A treadmill belt, 508 mm wide with a waxed fabric underside, drags over an MDF platform at up to 19 km/h while a 159 kg runner lands on it with up to 3,900 N. Design the layer between them.

From the middle of the platform's rear edge: the board is 1,467 mm long and 726 mm wide, but only 568 mm wide over its last 22 mm at the front. Its top edges are rounded by 4 mm and its corners by 10 mm. Bolt recesses 20 mm across lie 339 mm either side of centre and must stay open. The platform's height will be adjusted so that your surface comes level with the rollers.

The layer stays on for the machine's life. Yearly need: 2,000.

Bare MDF would wear and drink the wax, so the belt gets a hard, smooth, closed surface: phenolic laminate, 0.8 mm thick. The board beneath carries the load, so the sheet only has to resist rubbing.

It is a plain rectangle of 560 x 1,459 mm. The width is the flat that remains on the board's narrow front end, 568 less two 4 mm roundings. It covers the belt with 26 mm to spare on each side for wandering, and stays 49 mm clear of the bolt recesses. Front and rear edges also stop where the board's rounding begins, so no edge stands unsupported for the belt to catch. The corners have a 6 mm radius. A foot near either end presses the belt onto the sheet's top edge, and a square one would scrape the belt's fabric with a hard, sharp corner. The top edge therefore has a 0.5 mm bevel, all round so that it is cut in one pass.

The sheet is laser-cut and glued over its whole area in a press. The bevel is routed after pressing, when the board holds the thin sheet flat; the cutter stays 0.3 mm above the board. Screws would put heads under the belt.

The part in CadQuery (millimetres):

```python
"""Deck face. The laminate that the waxed belt slides on.

x = 0 is the platform's middle, y = 0 lies 125 behind its rear edge, and z = 0 is the board's top.
"""

import cadquery as cq

DECK_REAR = 125
DECK_FRONT = 1592
DECK_CORNER = 10
DECK_EDGE = 4
DECK_NOSE, DECK_FACE_T = (568, 22), 0.8  # the platform's front corners are cut back for the pulley; its sliding face
DECK_FACE_BEVEL = 0.5  # a foot near either end presses the belt onto the top edge; routed after pressing

result = (
    cq.Workplane("XY", origin=(0, (DECK_FRONT + DECK_REAR) / 2, 0))
    .rect(DECK_NOSE[0] - 2 * DECK_EDGE, DECK_FRONT - DECK_REAR - 2 * DECK_EDGE)
    .extrude(DECK_FACE_T)
    .edges("|Z")
    .fillet(DECK_CORNER - DECK_EDGE)
    .faces(">Z")
    .edges()
    .chamfer(DECK_FACE_BEVEL)
)
```
